The lifting arm of a 25 t coil tong is a welded box, and this is its front side, 103 mm from a matching rear side. Along a straight line from the root pin's centre, an 80 mm pin sits fixed at 0 and another at 585 mm, where a strut pushes, and at 1,170 mm a bronze bush of 90 mm outside diameter carries the leg; this plate's share is up to 95 kN at the root, 98 kN at the strut and 90 kN at the leg, and it bends with 28 kN m at the strut. The arm swings from 11° to 51° from plumb, indoors, and has to hold twice these loads without lasting deformation; 40 plates a year are needed.

Bending peaks at the strut and falls to nothing at both ends, so the plate is shaped the same way: 260 mm deep in the middle, tapering in straight lines to round ends of 65 mm radius. In 25 mm S355, with the 80 mm hole taken out, the middle works at 102 MPa in bending, and a pull of at most 95 kN adds 95,000 / (180 × 25) = 21 MPa; twice the sum is well below yield.

The ends are sized by their holes. At the leg, 130 − 90 = 40 mm of metal remains across the bush: 90 kN / (40 × 25) = 90 MPa.

The outline is laser cut. The three holes are finished only after welding, in line with the rear plate, because welding pulls the box out of true and a pin must pass through both sides. Each hole has a 1 mm lead-in for pressing or sliding parts in.

The part in OpenSCAD (millimetres):

```openscad
// Arm front plate.

$fn = 360;

LEAD_IN = 1;
EDGE_BREAK = 0.3;
ARM_L = 1170;
PLATE_T = 25;
BUSH_WALL = 5;
ARM_END_R = 65;
ARM_MID_R = 130;
PIN_D = 80;
SEAT_D = PIN_D + 2 * BUSH_WALL;

ARM_PIVOTS = [[0, 0], [ARM_L / 2, 0]];

eps = 0.01;


// A disc of the plate's thickness, with its edges broken on both faces.
module disc(r) {
    cylinder(r = r - EDGE_BREAK, h = PLATE_T);
    translate([0, 0, EDGE_BREAK])
        cylinder(r = r, h = PLATE_T - 2 * EDGE_BREAK);
}


// A through hole with a lead-in at both faces.
module bore(d) {
    r = d / 2;
    flare = r + LEAD_IN + eps;
    rotate_extrude()
        polygon([
            [0, -eps],
            [flare, -eps],
            [r, LEAD_IN],
            [r, PLATE_T - LEAD_IN],
            [flare, PLATE_T + eps],
            [0, PLATE_T + eps]
        ]);
}


difference() {
    hull() {
        disc(ARM_END_R);
        translate([ARM_L / 2, 0, 0]) disc(ARM_MID_R);
        translate([ARM_L, 0, 0]) disc(ARM_END_R);
    }
    for (at = ARM_PIVOTS)
        translate(at) bore(PIN_D);
    translate([ARM_L, 0, 0]) bore(SEAT_D);
}
```
